On the side of a servo motor stands the power receptacle, and your part raises it above the housing and shelters its wiring. Datum: the housing's flat, on the receptacle's axis; y points to the motor's rear.

The flat is 55 mm wide and ends at y = 25.5. Leads come out of an 18 x 7 mm opening at y = 13.5. An earth screw with its lug sits at x = -15, y = -26.5. The receptacle's flange is 41.3 mm square, with four M3 screws on a 31.75 mm square that run on into the housing and have O-rings under their heads. Its shell is 31.7 mm across, and its solder cups reach 13 mm below the flange. The flange's underside may stand 30 mm above the flat at most.

Five leads of 3.6 mm must bend to the cups. Rubber gaskets, 1 mm thick, lie above and below and must end at 0.8 mm. They leave no sure earth contact, so this part needs its own earth point. Coolant spray, IP67; 6,000 a year.

A hollow, sloping box with four screw columns is natural die-casting work, so it is A380 with walls of 2.5 to 3 mm; only the front slope grows thicker, to 3.9 mm under the deck. The foot is 52 x 59 mm and reaches 35 mm forward, over the earth screw, but only 24 mm back, short of the housing's end. The top narrows to 42 mm square for the receptacle.

The body is 25.5 mm high between its gasket seats. With both gaskets the flange stands 27.1 mm up, which leaves 14 mm under the solder cups for the leads to bend.

Rubber alone would let the screws decide the squeeze. Metal stops therefore project 0.8 mm past each seat: a round one of 36 mm on the deck, and one at the foot of each column. The columns stand round the screws and carry their force from the deck to the foot's stops. Seats and stops are milled.

A boss under the front slope takes an M4 earth screw from below, inside the seal.

The part in FreeCAD (millimetres):

```python
"""Power pedestal. z = 0 is the foot's gasket seat, 0.8 above the housing's flat."""

import math
import FreeCAD as App
import Part
from FreeCAD import Vector

DIE_STOCK = 0.5
DIE_DRAFT = 2
POWER = dict(flange=41.3, holes=31.75, thread=34.9, shell=31.7, opening=33, gasket=42.3)  # MS3102A22-22P
POWER_Z = 115
GASKET_GAP = 0.8
PEDESTAL_W, PEDESTAL_FRONT, PEDESTAL_REAR = 52, 35, 24
PEDESTAL_H, PEDESTAL_SKIRT, PEDESTAL_TOP, PEDESTAL_WALL = 25.5, 8, 42, 2.5
COLUMN_D, COLUMN_CORE = 8.6, 18
FOOT_STOP_INSET = 3.4
DECK_STOP_D = 36
EARTH_Z = 88.5
BOND_X = -8
BOND_H = 5.5
CLEAR = {3: 3.4, 4: 4.5}
PITCH = {3: 0.5, 4: 0.7, 10: 1.5}
THREAD = dict(pedestal=6.3, earth=6.4, keeper=12, cover=9, post=7.5, stub=12)  # tapped depths


def square_of(spacing):
    return [(x * spacing / 2, y * spacing / 2) for x, y in ((1, 1), (-1, 1), (-1, -1), (1, -1))]


def lean(height, angle):
    return height * math.tan(math.radians(angle))


def half_section(*points):
    """A closed outline of (radius, z), ready to revolve about z."""
    corners = [Vector(radius, 0, z) for radius, z in points]
    return Part.Face(Part.makePolygon(corners + corners[:1]))


def tapped_hole(d, depth):
    """A blind tapped hole, from z = 0 down: the thread, and the core hole beyond it."""
    core, deep = (d - PITCH[d]) / 2, depth + 2 * PITCH[d]
    section = half_section((0, 0), (d / 2, 0), (d / 2, -depth), (core, -depth), (core, -deep), (0, -deep - lean(core, 20)))
    return section.revolve(Vector(0, 0, 0), Vector(0, 0, 1), 360)


ON_BOND = App.Placement(Vector(-BOND_X, EARTH_Z - POWER_Z, BOND_H), App.Rotation(Vector(1, 0, 0), 180)).toMatrix()


def rounded_rectangle(x, y, width, length, radius, z):
    """A wire at height z, from its low corner (x, y)."""
    left, right = x + radius, x + width - radius
    low, high = y + radius, y + length - radius
    arcs = [
        Part.makeCircle(radius, Vector(cx, cy, z), Vector(0, 0, 1), start, start + 90)
        for cx, cy, start in ((right, high, 0), (left, high, 90), (left, low, 180), (right, low, 270))
    ]
    edges = []
    for arc, following in zip(arcs, arcs[1:] + arcs[:1]):
        edges += [arc, Part.makeLine(arc.Vertexes[-1].Point, following.Vertexes[0].Point)]
    return Part.Wire(edges)


def pedestal_section(z, inset, top=False):
    """The pedestal's outline at a height; y points to the motor's rear."""
    width, front, rear = (PEDESTAL_TOP, PEDESTAL_TOP / 2, PEDESTAL_TOP / 2) if top else (PEDESTAL_W, PEDESTAL_FRONT, PEDESTAL_REAR)
    return rounded_rectangle(-width / 2 + inset, -front + inset, width - 2 * inset, front + rear - 2 * inset, 2.5 if inset < 1 else 1.5, z)


def pedestal_columns(d, z, depth, draft):
    """The four screw columns, each tied to the walls beside it; from z down, they narrow by the draft."""
    columns = []
    slim = lean(depth, draft)
    for x, y in square_of(POWER["holes"]):
        left = x - d / 2 if x > 0 else x + d / 2 - 20
        low = y - d / 2
        length = 20 if y > 0 else d
        radius = d / 2 - 0.3
        upper = rounded_rectangle(left, low, 20, length, radius, z)
        lower = rounded_rectangle(left + slim, low + slim, 20 - 2 * slim, length - 2 * slim, radius - slim, z - depth)
        columns.append(Part.makeLoft([upper, lower], True, True))
    return columns


def pedestal_casting():
    stock, wall, deck = DIE_STOCK, PEDESTAL_WALL, PEDESTAL_H - 3
    casting = Part.makeLoft([pedestal_section(-stock, 0), pedestal_section(PEDESTAL_SKIRT, 0.3), pedestal_section(PEDESTAL_H + stock, 0, top=True)], True, True)
    casting = casting.fuse(Part.makeCone(DECK_STOP_D / 2 + stock, DECK_STOP_D / 2 + stock - 0.1, GASKET_GAP, Vector(0, 0, PEDESTAL_H + stock)))

    cavity = Part.makeLoft([pedestal_section(-stock, wall), pedestal_section(PEDESTAL_SKIRT - 1, wall + 0.5), pedestal_section(deck, wall - 0.3, top=True)], True, True)
    for column in pedestal_columns(COLUMN_D + 2 * lean(deck, DIE_DRAFT), deck, deck + stock, DIE_DRAFT):
        cavity = cavity.cut(column)
    boss_h = deck - BOND_H
    cavity = cavity.cut(Part.makeCone(4.5, 4, boss_h, Vector(0, 0, -boss_h)).transformed(ON_BOND))
    casting = casting.cut(cavity)

    casting = casting.cut(Part.makeCone(1.2, 1.55, 7, Vector(0, 0, -7)).transformed(ON_BOND))
    casting = casting.multiFuse(pedestal_columns(COLUMN_D - 0.4, -stock, GASKET_GAP, 5))
    # The columns are cored from both ends; the rear ones widen into their corners
    for x, y in square_of(POWER["holes"]):
        foot, d = ((x * 1.09, y * 1.02), 6.8) if y > 0 else ((x, y), 5.4)
        core = Part.makeLoft([
            Part.Wire(Part.makeCircle(d / 2, Vector(foot[0], foot[1], -stock - GASKET_GAP))),
            Part.Wire(Part.makeCircle(CLEAR[3] / 2 + 0.1, Vector(x, y, COLUMN_CORE))),
        ], True, True)
        casting = casting.cut(core)
        casting = casting.cut(Part.makeCone(1.25, 1.6, 6.5, Vector(x, y, PEDESTAL_H + stock - 6.5)))
    return casting


span = 2 * PEDESTAL_W
pedestal = pedestal_casting()
pedestal = pedestal.common(Part.makeBox(span, span, PEDESTAL_H + 2 * GASKET_GAP, Vector(-span / 2, -span / 2, -GASKET_GAP)))

# The gaskets' seats, round the stops
foot_stop = Part.Face(pedestal_section(-GASKET_GAP, FOOT_STOP_INSET)).extrude(Vector(0, 0, GASKET_GAP))
foot_seat = Part.makeBox(span, span, GASKET_GAP, Vector(-span / 2, -span / 2, -GASKET_GAP)).cut(foot_stop)
pedestal = pedestal.cut(foot_seat)
deck_level = Vector(0, 0, PEDESTAL_H)
deck_seat = Part.makeCylinder(PEDESTAL_W, GASKET_GAP, deck_level).cut(Part.makeCylinder(DECK_STOP_D / 2, GASKET_GAP, deck_level))
pedestal = pedestal.cut(deck_seat)

pedestal = pedestal.cut(Part.makeCylinder(POWER["opening"] / 2, 8, Vector(0, 0, PEDESTAL_H - 4)))
for x, y in square_of(POWER["holes"]):
    pedestal = pedestal.cut(Part.makeCylinder(CLEAR[3] / 2, PEDESTAL_H + 10, Vector(x, y, -5)))
pedestal = pedestal.cut(tapped_hole(4, THREAD["earth"]).transformed(ON_BOND))

result = pedestal.removeSplitter()
Part.show(result)
```
